A hand-operated board clamp slides on four 8 mm ground rods. Each rod's front end needs a support on the deck. The datum is the deck's top, under the rod.

- Rod axis: 16 mm up. The rod must be held without play and come out again for service.
- Neighbouring rods are as close as 56 mm.
- The deck has two M5 threads for each support, 36 mm apart across the rod.
- The sliding bar ends its travel against the supports; allow a 100 N push along the rod on one of them.
- All screws must be reached with the rod in place.
- 1,200 a year.

A set screw would mark the ground rod and push it off centre. I slit the support above the bore and close it with an M3 pinch screw, which grips the rod all round and lets it go again.

The shape is an upside-down T, milled from 6061-T6 and 14 mm deep. The foot is 49 mm wide, which leaves 7 mm to a neighbour at 56 mm pitch, and 8 mm high. Its two M5 screws are reached from above, beside the post.

The post is 18 mm wide, so 5 mm stands on each side of the bore. It rises to 31 mm to put the pinch screw at 26 mm, clear above the rod. The slit is 1.5 mm wide. Fillets of 3.5 mm join post and foot and still clear the screw heads. A 100 N push bends the post with 100 × 8 / (18 × 14² / 6) = 1.4 MPa.

The part in FreeCAD (millimetres):

```python
"""Rod support."""

import FreeCAD as App
import Part
from FreeCAD import Vector

LEFT = Vector(-1, 0, 0)
REAR = Vector(0, 1, 0)
UP = Vector(0, 0, 1)
SIDES = (-1, 1)
CLEAR = {2: 2.4, 3: 3.4, 4: 4.5, 5: 5.5, 6: 6.6, 8: 9}
COUNTERBORE = {3: 6.5, 4: 8, 5: 9.5, 6: 11, 8: 16}
SINK = {3: 3.5, 4: 4.5, 5: 5.5, 6: 6.5, 8: 8.5}
LEAD_IN = 0.5  # chamfer at the mouth of a fit
DECK_TOP = 193
ROD_D = 8
ROD_Z = 209
SUPPORT_W, SUPPORT_T, SUPPORT_BASE, SUPPORT_POST, SUPPORT_H, SUPPORT_HOLES, SUPPORT_SLIT = 49, 14, 8, 18, 31, 36, 1.5


def grid(centre, spans, z=0):
    """The corners of a rectangle, or the two ends of a line."""
    return sorted({(centre[0] + s * spans[0] / 2, centre[1] + t * spans[1] / 2, z) for s in SIDES for t in SIDES})


def block(x0, x1, y0, y1, z0, z1):
    return Part.makeBox(x1 - x0, y1 - y0, z1 - z0, Vector(x0, y0, z0))


def holes(shape, points, way, d, depth):
    return shape.cut([Part.makeCylinder(d / 2, depth, Vector(p), way) for p in points])


def counterbored(shape, points, way, m, depth, sink=None):
    shape = holes(shape, points, way, CLEAR[m], depth)
    return holes(shape, points, way, COUNTERBORE[m], sink or SINK[m])


def lead_ins(shape, points, way, d):
    return shape.cut([Part.makeCone(d / 2 + LEAD_IN, d / 2, LEAD_IN, Vector(p), way) for p in points])


def seats(shape, points, way, d, depth, through=False):
    """Holes for a fit, with a lead-in at the mouth, or at both."""
    shape = holes(shape, points, way, d, depth)
    shape = lead_ins(shape, points, way, d)
    if through:
        shape = lead_ins(shape, [Vector(p) + way * depth for p in points], way * -1, d)
    return shape


def support_body():
    base = block(-SUPPORT_W / 2, SUPPORT_W / 2, -SUPPORT_T / 2, SUPPORT_T / 2, 0, SUPPORT_BASE)
    post = block(-SUPPORT_POST / 2, SUPPORT_POST / 2, -SUPPORT_T / 2, SUPPORT_T / 2, 0, SUPPORT_H)
    body = base.fuse(post).removeSplitter()
    corners = [
        e
        for e in body.Edges
        if abs(abs(e.CenterOfMass.x) - SUPPORT_POST / 2) + abs(e.CenterOfMass.z - SUPPORT_BASE) < 0.1
    ]
    return body.makeFillet(3.5, corners)


axis, screw = ROD_Z - DECK_TOP, SUPPORT_H - 5
support = support_body()
support = seats(support, [(0, -SUPPORT_T / 2, axis)], REAR, ROD_D, SUPPORT_T, through=True)
support = support.cut(block(-SUPPORT_SLIT / 2, SUPPORT_SLIT / 2, -SUPPORT_T, SUPPORT_T, axis, SUPPORT_H))
support = holes(support, grid((0, 0), (SUPPORT_HOLES, 0)), UP, CLEAR[5], SUPPORT_BASE)
support = holes(support, [(SUPPORT_POST / 2, 0, screw)], LEFT, 3, SUPPORT_POST)
support = counterbored(support, [(SUPPORT_POST / 2, 0, screw)], LEFT, 3, SUPPORT_POST / 2)

result = support.removeSplitter()
Part.show(result)
```
